Under the steering unit of a buildable toy car, two beams run fore and aft between a front cross rod and a rear one whose facing sides are 50 mm apart. Taking the beam's middle as datum, its front end, 25 ahead, must plug into an 8 mm hole in a 10 mm thick rod, which a peg from the rod's front side fills to a depth of 4.8; its rear end, 25 behind, receives an 8 mm peg that reaches 7 deep; and an 8 mm stud, 4.8 long, comes down into its middle from the steering unit, which rests on its top face 5 above the axis. Each beam takes up to 9 N across its front end, 80,000 are needed a year, and other models on the same 10 mm grid must be able to peg to it both from above and from the side.

The 50 mm gap gives a rod of five 10 mm cells. The front end carries a hollow stud 4.8 long, so no loose peg is needed there. The rear end has a hole 8.5 deep, which takes the 7 mm of peg with room to spare.

Pegs must enter from two directions, but two 8 mm holes crossing in one 10 mm cell would leave only thin corner posts. So the holes alternate: vertical in the middle and front cells, sideways in the two cells beside the middle.

It is an ABS injection moulding, parted at mid-height. Side cores form the cross holes, the end hole and the stud's bore. The corners beside the end hole are cored out to even the wall.

The middle hole is the weakest place: 9 N x 25 mm on two strips 1 thick and 10 deep is about 7 MPa.

The model, in build123d:

```python
"""Dual rod. A stud at one end, a hole in the other, and holes that alternate in direction."""

import math
from functools import cache
from build123d import *

PITCH = 10
HALF = PITCH / 2
HOLE = 8
PEG_GRIP = 0.02
MOUTH = HOLE + 0.04  # holes narrow from their mouths by the draft, and pegs and studs with them; the moulds are trimmed to hold all three to 0.01, as a kit needs
RING, RING_AT, RING_RAMP, GROOVE_FLAT = 0.04, 2.5, 0.5, 0.3  # a ring in each peg hole, this far from its mouth, sits in a groove of the peg
LEAD = 0.3  # lead-in chamfers
DRAFT = 0.55
HOLE_DRAFT = 1
STUD_H, STUD_BORE = 4.8, 5.6
END_DEPTH = 8.5  # holes in the ends of rods
DIMPLE_DEPTH = 2
CUT = Mode.SUBTRACT
SIDES = (1, -1)


def sin(angle):
    return math.sin(math.radians(angle))


def row(count):
    """The centres of a row of holes, about its middle."""
    return [(k - (count - 1) / 2) * PITCH for k in range(count)]


def facing(origin, way):
    """A place whose z points the given way."""
    return Plane(origin, z_dir=way).location


def turned(*profile):
    """A body of revolution about z, from (radius, z) points."""
    with BuildPart() as body:
        with BuildSketch(Plane.XZ):
            Polygon(*profile, align=None)
        revolve()
    return body.part


def put(feature, *places, mode=Mode.ADD):
    """Adds a feature to the piece being built, or cuts it, at each place."""
    with Locations(*places):
        add(feature, mode=mode)


def hole_r(depth, diameter=MOUTH):
    return diameter / 2 - depth * sin(HOLE_DRAFT)


def peg_r(height):
    return hole_r(height) + PEG_GRIP / 2


def ring(radius, at=RING_AT, flat=0, height=RING):
    """The (radius, z) points of a hole's ring, or with a flat of the groove for it; radius gives the plain face's at each z."""
    crest = [(radius(at) - height, z) for z in sorted({at - flat, at + flat})]
    start, end = at - flat - RING_RAMP, at + flat + RING_RAMP
    return [(radius(start), start), *crest, (radius(end), end)]


def groove(radius=peg_r, at=RING_AT, depth=RING):
    return ring(radius, at, GROOVE_FLAT, depth)


def flipped(points):
    return [(r, -z) for r, z in points[::-1]]


@cache
def peg_hole(length):
    h = length / 2
    inner = [*ring(hole_r), (hole_r(h), h)] if h > RING_AT else ring(hole_r)[:2]
    half = [(r, h - depth) for r, depth in [(0, 0), (MOUTH / 2 + LEAD, 0), (hole_r(LEAD), LEAD), *inner]]
    return turned(*half, *flipped(half)[1:])


@cache
def end_hole(diameter=MOUTH, depth=END_DEPTH):
    wall = [(hole_r(LEAD, diameter), LEAD), *(ring(hole_r) if diameter == MOUTH else []), (hole_r(depth, diameter), depth)]
    return turned(*flipped([(0, -0.1), (diameter / 2 + LEAD + 0.1, -0.1), *wall, (0, depth)]))


@cache
def stud(root=0.3, relief=0):
    radius = lambda z: peg_r(z) - relief
    r = radius(STUD_H - LEAD)
    return turned((0, -root), (radius(-root), -root), *groove(radius), (r, STUD_H - LEAD), (r - LEAD, STUD_H), (STUD_BORE / 2, STUD_H), (hole_r(STUD_H, STUD_BORE), 0.1), (0, 0.1))


@cache
def flutes(length=None):
    """The corings on both faces of a rod, beside the tube of an end hole: square, of that length, or round like a hole."""
    with BuildPart() as core:
        if length:
            Box(length, HOLE - 0.1, PITCH)
        else:
            Cylinder((HOLE - 0.1) / 2, PITCH)
        Box(PITCH, PITCH, 2 * (HALF - DIMPLE_DEPTH), mode=CUT)
        Cylinder(HOLE / 2 + 0.93, PITCH, rotation=(0, 90, 0), mode=CUT)
    return core.part


def plain_rod(count, rounded=False, thickness=PITCH):
    with BuildPart() as rod:
        with BuildSketch():
            if rounded:
                SlotOverall(count * PITCH, PITCH)
            else:
                Rectangle(count * PITCH, PITCH)
        extrude(amount=thickness / 2, both=True, taper=DRAFT)
    return rod.part


def rod_ends(count):
    return [facing((side * count * HALF, 0, 0), (side, 0, 0)) for side in SIDES]


cells = row(5)
with BuildPart() as rod:
    add(plain_rod(5))
    put(peg_hole(PITCH), (cells[2], 0), (cells[4], 0), mode=CUT)
    put(peg_hole(PITCH), *[facing((x, 0, 0), (0, 1, 0)) for x in (cells[1], cells[3])], mode=CUT)
    put(stud(), rod_ends(5)[0])
    put(end_hole(), rod_ends(5)[1], mode=CUT)
    put(flutes(HOLE - 0.5), (cells[0] + 0.2, 0), mode=CUT)

result = rod.part
```
